Three equal links join the arms of a desk mechanism to its platform. Distances are from the fixed point where all axes meet.

With the platform level, the arm's axis runs down and outward at 26 degrees from vertical. The platform's axis does so at 45 degrees, 95 degrees further anticlockwise seen from above.

Each end receives a threaded metal insert with a shank 9 mm across and 10 mm long. On the arm's axis the shank starts at 120.8 mm and runs toward the point; the screw's tip reaches 107.2 mm. On the platform's axis it starts at 82.6 mm and runs away from the point; the tip reaches 96.2 mm. The neighbours' bosses are 30 mm across. The arm's ends at 121 mm and the platform's at 84 mm, and both turn against the link on ball bearings. Round its insert the platform's boss has a recess 25.6 mm across, from 77.5 mm to its end at 84 mm.

The platform's 50 mm disc, 66 to 78 mm below the point, swings between the links. Each link carries up to 1.7 N m. We need 150 a year.

The two axes lie 52.5 degrees apart, and the bosses face opposite ways along them, so the bar between must climb and twist. Filament printing makes that shape without tooling. I print it in PETG on the flat face of the platform-end boss, so that the layers run along the bar; the bar and the other boss need supports.

The bar is 12 × 10 mm. In its weaker direction 1.7 N m gives 1700 / 200 mm³ = 8.5 MPa. It bows outward instead of taking the short way, which leaves the disc more room to swing.

Both bosses are 30 mm across and 10 mm thick, and stay 2.6 mm off their neighbours. A 13 mm collar bridges that gap and supports the insert's head; at the platform's end it reaches 1.4 mm into the recess. The insert's bore is 8.9 mm wide and 10.6 mm deep, slightly tight for a hot-set shank, and a 5.5 mm hole beyond it clears the screw's tip.

The part in build123d (millimetres):

```python
"""Link. Two bosses aimed at the centre, and a bar that leaves both sideways and twists as it climbs.

The origin is the centre, where all axes meet. The link is tilted from its place in the mechanism:
here the platform's axis is upright, and the boss at that end lies flat under the origin.
"""

from math import radians, sin
from build123d import *

ELBOW_SLOPE = 26  # elbow axis (the arm's), from vertical
PIVOT_SLOPE = 45  # pivot axis (the platform's), from vertical with the platform level
LINK_SPAN = 95  # from elbow to pivot in plan, with the platform level
ELBOW_REACH = 133  # centre to the lower face of an arm's boss
PIVOT_REACH = 72  # centre to the upper face of a lug, the platform's boss
SMALL_W = 7
INSERT_PRESS = 0.1  # on the plain shank; the knurl stands 0.4 over it
LEAD = 0.5  # lead-in chamfers
EDGE = 0.4  # chamfer on edges that lie on the bed
BOSS_D, BOSS_T, JOINT_GAP = 30, 12, 2.6
ELBOW_LIP_T = 1.6
COLLAR_D = 13
SCREW_HOLE_D = 5.5  # M5 clearance
INSERT_HEAD_H, INSERT_D, INSERT_L, INSERT_ROOM = 3.6, 9, 10, 0.6  # the joint's nut, set hot into the link
LINK_W, LINK_T, LINK_STUB, LINK_FILLET = 12, 10, 16, 1.5
ELBOW_HANDLE, PIVOT_HANDLE = 24, 30  # end handles of the bar's curve
BOW_ANGLE, BOW_R, BOW_DROP = 45, 75, 77  # its middle control point: from the elbow in plan, from the vertical through the centre, under the centre
LINK_SKEW = 9  # the bar leaves both bosses a little outward
LINK_SECTIONS = 15
UP = (Align.CENTER, Align.CENTER, Align.MIN)


def axis_frame(azimuth, slope):
    """A joint's frame at the centre: the joint lies along -Z, +X points up and outward."""
    return Rot(0, 0, azimuth) * Rot(0, -slope, 0)


def elbow_face(azimuth):
    """The lower face of an arm's boss, seen from the centre; +Z runs into the boss."""
    return axis_frame(azimuth, ELBOW_SLOPE) * Pos(0, 0, -ELBOW_REACH)


def pivot_face(azimuth):
    """The face of a lug that shows the bearing, seen from the centre; +Z runs into the lug."""
    return axis_frame(azimuth, PIVOT_SLOPE) * Pos(0, 0, -PIVOT_REACH) * Rot(180, 0, 0)


LINK_HOME = axis_frame(LINK_SPAN, PIVOT_SLOPE).inverse()
LINK_ELBOW = LINK_HOME * elbow_face(0) * Rot(0, 0, -LINK_SKEW)
LINK_PIVOT = LINK_HOME * pivot_face(LINK_SPAN) * Rot(0, 0, -LINK_SKEW)
LINK_ENDS = ((LINK_ELBOW, ELBOW_LIP_T), (LINK_PIVOT, 0))  # each with the depth of its bearing


def turned(points):
    """A solid of revolution about Z from (radius, z) corners."""
    with BuildPart() as body:
        with BuildSketch(Plane.XZ):
            with BuildLine():
                Polyline(*points, close=True)
            make_face()
        revolve(axis=Axis.Z)
    return body.part


near = BOSS_T + JOINT_GAP
start, end = (Plane(face * Pos(0, LINK_STUB, near + LINK_T / 2)) for face in (LINK_ELBOW, LINK_PIVOT))
bow = (LINK_HOME * Rot(0, 0, BOW_ANGLE) * Pos(BOW_R, 0, -BOW_DROP)).position
spine = Edge.make_bezier(start.origin, start.origin + start.y_dir * ELBOW_HANDLE, bow, end.origin + end.y_dir * PIVOT_HANDLE, end.origin)
with BuildPart() as link:
    for k in range(LINK_SECTIONS):
        t = k / (LINK_SECTIONS - 1)
        along = spine.tangent_at(t)
        twist = sin(radians(90 * t)) ** 2  # eased, so that the bar runs flush into both bosses
        inward = start.z_dir * (1 - twist) - end.z_dir * twist
        with BuildSketch(Plane(spine.position_at(t), x_dir=along.cross(inward), z_dir=along)):
            Rectangle(LINK_W, LINK_T)
    loft()
    for face, depth in LINK_ENDS:
        with BuildSketch(Plane(face).offset(near)) as eye:
            Circle(BOSS_D / 2)
            Rectangle(LINK_W, LINK_STUB, align=(Align.CENTER, Align.MIN))
            fillet(eye.vertices().group_by(Axis.Y)[-2], LINK_FILLET)
        extrude(amount=LINK_T)
        collar = depth + SMALL_W + INSERT_HEAD_H
        bore, hole, floor, far = (INSERT_D - INSERT_PRESS) / 2, SCREW_HOLE_D / 2, INSERT_L + INSERT_ROOM, near + LINK_T - collar
        with Locations(face * Pos(0, 0, collar)):
            Cylinder(COLLAR_D / 2, near - collar, align=UP)
            # The insert's bore
            add(turned([(0, 0), (bore + LEAD, 0), (bore, LEAD), (bore, floor), (hole, floor), (hole, far - EDGE), (hole + EDGE, far), (0, far)]), mode=Mode.SUBTRACT)

result = link.part
```
